This cover closes the front half of a household robot's round base, between bumper and upper cover. Heights are from the floor, radii from the base's upright axis, angles from straight ahead.
- The floor plate's top is at 37.
- The bumper's inner face stands at radius 277.2, up to height 67.
- The upper cover starts at 152, with an inside radius of 277. No gap may show under it.
- The rear cover's edges lie at 90.2 degrees to each side.
- Inside, the tyres reach out to radius 270.
- Two posts, 19.05 wide, with flat outer faces whose middles lie at radius 274.4, offer M4 threads at 25 degrees to each side, 84 high.
- It meets shoes and mops, and comes off for service, once the upper cover is off.
- Ten a year.

The band must pass between tyres at radius 270 and a bumper at 277.2, so it has to be thin and truly round. I take 2 mm ABS, cut flat by laser and bent hot over a drum. At ten a year that needs no mould.

- Inside radius 274.7 leaves 0.3 to the middle of the posts' flat faces and 0.13 to their corners. The outside, 276.7, leaves 0.5 to the bumper and 0.3 to the upper cover.
- It runs from 38 to 165 high: 1 mm clear of the floor plate, and 13 mm up inside the upper cover, so the joint stays closed to the eye. With the upper cover and both screws out, the band lifts 29 mm to clear the bumper and comes away forward.
- It spans 89.8 degrees to each side, which leaves about 2 mm to the rear cover.
- Two 4.5 mm holes, 25 degrees to each side and 84 high, take the M4 screws. They are cut in the flat with the outline.

CAD program (build123d, mm):

```python
"""Front band."""

import math
from build123d import *

SIDES = (1, -1)  # the robot's left, then its right
CLEAR = {2: 2.4, 2.5: 2.9, 3: 3.4, 4: 4.5, 5: 5.5, 6: 6.6, 8: 9}


def polar(radius, angle):
    return radius * math.cos(math.radians(angle)), radius * math.sin(math.radians(angle))


def aimed(at, way, across=None):
    """The place at a point whose z axis runs along way."""
    return Location(Plane(origin=at, z_dir=way, x_dir=across))


def outline(corners, plane=Plane.XY):
    """A sketch through corners (u, v) or (u, v, fillet radius)."""
    points, stops = [Vector(c[0], c[1]) for c in corners], []
    for k, (p, corner) in enumerate(zip(points, corners)):
        if len(corner) < 3 or not corner[2]:
            stops.append((p,))
            continue
        back, on = (points[k - 1] - p).normalized(), (points[(k + 1) % len(points)] - p).normalized()
        half = math.acos(back.dot(on)) / 2
        leg, crown = corner[2] / math.tan(half), corner[2] / math.sin(half) - corner[2]
        stops.append((p + back * leg, p + (back + on).normalized() * crown, p + on * leg))
    with BuildSketch(plane) as sketch:
        with BuildLine():
            for stop, following in zip(stops, stops[1:] + stops[:1]):
                if len(stop) == 3:
                    ThreePointArc(*stop)
                if (following[0] - stop[-1]).length > 1e-6:
                    Line(stop[-1], following[0])
        make_face()
    return sketch.sketch


FLOOR_Z = 34
FLOOR_T = 3.04
FLOOR_TOP = FLOOR_Z + FLOOR_T
SKIN_T = 2
SKIN_R = 277
BAND_R, BAND_TOP, BAND_SCREW_Z, BAND_SCREW_ANGLE = SKIN_R - SKIN_T - 0.3, 165, 84, 25
SKIN_HALF = 89.8  # half the angle that a skin or a band covers
BAND_LOW = FLOOR_TOP + 1


def arc_of(inner, width, half, low, high):
    """A wall that stands so many degrees to each side of +x."""
    with BuildPart() as wall:
        revolve(outline([(inner, low), (inner + width, low), (inner + width, high), (inner, high)], Plane.XZ.rotated((0, 0, -half))), Axis.Z, 2 * half)
    return wall.part


with BuildPart() as band:
    add(arc_of(BAND_R, SKIN_T, SKIN_HALF, BAND_LOW, BAND_TOP))
    with Locations(*[aimed((*polar(BAND_R, side * BAND_SCREW_ANGLE), BAND_SCREW_Z), (*polar(1, side * BAND_SCREW_ANGLE), 0)) for side in SIDES]):
        Hole(CLEAR[4] / 2, 2 * SKIN_T)

result = band.part
```
